A stepper motor hangs under a robot's deck on this part, with a wheel overhung on its shaft. Datums: the deck's underside, and the plane of the motor's face.

- Motor: NEMA 17, 42.3 mm square, 40 long, axis 32 below the deck. Pilot 22 x 2 mm; four M3 screws on a 31 mm square.
- The motor must come in from below and behind.
- Deck: M3 screws 11 and 35.5 behind the face, 15 to either side.
- The turning hub starts 3 mm in front of the face.
- Two 2 mm stiffening ribs will be welded in beside the motor, which needs 1.5 mm of air on each side.
- An M3 nut may sit under the deck 41.6 behind the face and 24.4 to either side.
- Load: 20 N upward, 56 mm in front of the face; occasionally 40 N.
- The floor is 82 below the deck; keep 15 clear.
- 4,000 a year.

Two faces at a right angle do the job: one under the deck, one against the motor. I cut the part from 2 mm DC01 and bend it once. With no lower flange, the motor can enter from below.

Thickness is bounded in front: 2 mm matches the pilot's height and leaves 1 mm to the hub. The usual 20 N gives about 1.1 N m, which is 34 MPa across the 50 mm width. The occasional 40 N doubles that to 67 MPa, still well below the 140 MPa at which the softest DC01 yields, so strength isn't critical.

That width is the motor plus two ribs, with 1.85 mm of air on each side. The top leg runs 41 mm back, leaving 5.5 mm behind the rear screws. Its corners are cut by 9 mm, because a square corner would foul the nut there; the cut edge passes 6.4 mm from that nut's centre. The front leg ends 53 mm down, 29 above the floor. The pilot hole is 22.5 mm and the screw holes 3.5, with room for powder coat.

The model, in CadQuery:

```python
"""Motor bracket."""

import cadquery as cq

SHEET_HOLE = 3.5  # for M3 in decks and brackets; the powder coat leaves 3.4
MOTOR_PITCH = 31
MOTOR_HOLES = [(x * MOTOR_PITCH / 2, y * MOTOR_PITCH / 2) for x in (-1, 1) for y in (-1, 1)]
BRACKET_HOLES = [(r, side * 15) for r in (71.5, 96) for side in (-1, 1)]  # from the robot's centre along the axle, and across it
BRACKET_T, BRACKET_W, BRACKET_BEND = 2, 50, 2
BRACKET_DROP, BRACKET_REACH, BRACKET_CORNER, BRACKET_ROUND = 53, 41, 4.5, 2
AXLE_DROP, BRACKET_PILOT = 32, 22.5
LEG_CORNER = 9  # cut off the top leg, to leave room for a nut under the deck
MOTOR_AT = 107  # from the robot's centre to the motor's face

bracket = (
    cq.Workplane("XZ")
    .polyline([(-BRACKET_REACH, 0), (-BRACKET_REACH, -BRACKET_T), (0, -BRACKET_T), (0, -BRACKET_DROP),
               (BRACKET_T, -BRACKET_DROP), (BRACKET_T, 0)])
    .close()
    .extrude(BRACKET_W / 2, both=True)
    .edges(cq.selectors.NearestToPointSelector((0, 0, -BRACKET_T))).fillet(BRACKET_BEND)
    .edges(cq.selectors.NearestToPointSelector((BRACKET_T, 0, 0))).fillet(BRACKET_BEND + BRACKET_T)
    .faces("<Z").edges("|X").chamfer(BRACKET_CORNER)
    .faces("<X").edges("|Z").chamfer(LEG_CORNER)
    .edges("|Z").filter(lambda e: e.Center().x < -BRACKET_REACH / 2).fillet(BRACKET_ROUND)
)

# NEMA 17 face
motor_face = (
    cq.Workplane("YZ", origin=(0, 0, -AXLE_DROP))
    .circle(BRACKET_PILOT / 2)
    .pushPoints(MOTOR_HOLES)
    .circle(SHEET_HOLE / 2)
    .extrude(BRACKET_T)
)
deck_holes = (
    cq.Workplane("XY")
    .pushPoints([(r - MOTOR_AT, y) for r, y in BRACKET_HOLES])
    .circle(SHEET_HOLE / 2)
    .extrude(-BRACKET_T)
)

result = bracket.cut(motor_face).cut(deck_holes)
```
